What touches the lawn at the front of a robotic mower is this tyre. The wheel swivels freely and often turns on the spot.

- The nylon hub's rim is 35 mm wide and 50 mm across at the middle, 49.4 mm at its edges. A ridge 2.4 mm wide and 1.5 mm high runs round the middle.
- The axle stands 40 mm above the ground.
- The 8 mm rod that holds the wheel first slants across the inboard half of the tread: its near side is 40.8 mm from the axle's centre line at 9 mm inboard of the wheel's middle plane, and 38 mm at 17 mm. It then runs down beside the wheel, its near side 28 mm inboard of that plane.
- A kerb may strike it with 150 N.
- It must not mark the turf when it swivels, nor come off the hub.
- Sun, rain and frost, for years; two per mower, 8,000 mowers a year.

The axle's height fixes the diameter at 80 mm. With a 50 mm rim that leaves 15 mm of solid rubber, enough to soften a kerb, and nothing to puncture.

A flat tread would scrub the turf with its edges whenever the wheel swivels. This one is crowned: the radius is 40 mm in the middle, 37.3 mm at 11.5 mm to either side and 32 mm at the edges. On firm ground it turns on a narrow band; on soft ground it sinks until more width carries. The crown also keeps the tyre about 2 mm clear of the rod that slants across it; a flat tread of 80 mm would strike the rod with its inboard edge.

Each shoulder has 14 shallow cross grooves, 1.6 mm wide, set half a pitch apart from those on the other side. The middle stays smooth.

EPDM stands sun and frost. The tyre is pressed and cured directly onto the hub, so it takes the exact shape of the rim and closes round its ridge, which stops it from walking off sideways. At 34.2 mm wide it ends 0.4 mm inside each rim edge.

The model, in CadQuery:

```python
"""Caster tyre."""

import cadquery as cq

CASTER_R = 40
CASTER_W = 35
CASTER_RIM_R = 25
CASTER_GROOVES = 14


def turned(*profile):
    """A round body from its (radius, z) points."""
    return cq.Workplane("XZ").polyline(profile).close().revolve(360, (0, 0, 0), (0, 1, 0))


def caster_rim():
    """The rim's outside: a ridge round its middle keys the tyre."""
    edge = CASTER_W / 2
    return turned((0, -edge), (CASTER_RIM_R - 0.3, -edge), (CASTER_RIM_R, -1.2), (CASTER_RIM_R + 1.5, -1.2), (CASTER_RIM_R + 1.5, 1.2), (CASTER_RIM_R, 1.2), (CASTER_RIM_R - 0.3, edge), (0, edge))


edge, flank = CASTER_W / 2 - 0.4, 32
tyre = (
    cq.Workplane("XZ")
    .moveTo(flank, -edge)
    .spline(
        [(37.3, -11.5), (CASTER_R, 0), (37.3, 11.5), (flank, edge)],
        tangents=[(1, 0.8), (-1, 0.8)],
        includeCurrent=True,
    )
    .lineTo(0, edge)
    .lineTo(0, -edge)
    .close()
    .revolve(360, (0, 0, 0), (0, 1, 0))
)

groove = (
    cq.Workplane("XZ")
    .polyline([(40.2, 2), (42, 2), (42, 16), (34.2, 16)])
    .close()
    .extrude(0.8, both=True)
)
lower_groove = groove.mirror("XY").rotate((0, 0, 0), (0, 0, 1), 180 / CASTER_GROOVES)
for i in range(CASTER_GROOVES):
    angle = i * 360 / CASTER_GROOVES
    tyre = tyre.cut(groove.rotate((0, 0, 0), (0, 0, 1), angle))
    tyre = tyre.cut(lower_groove.rotate((0, 0, 0), (0, 0, 1), angle))

result = tyre.cut(caster_rim())
```
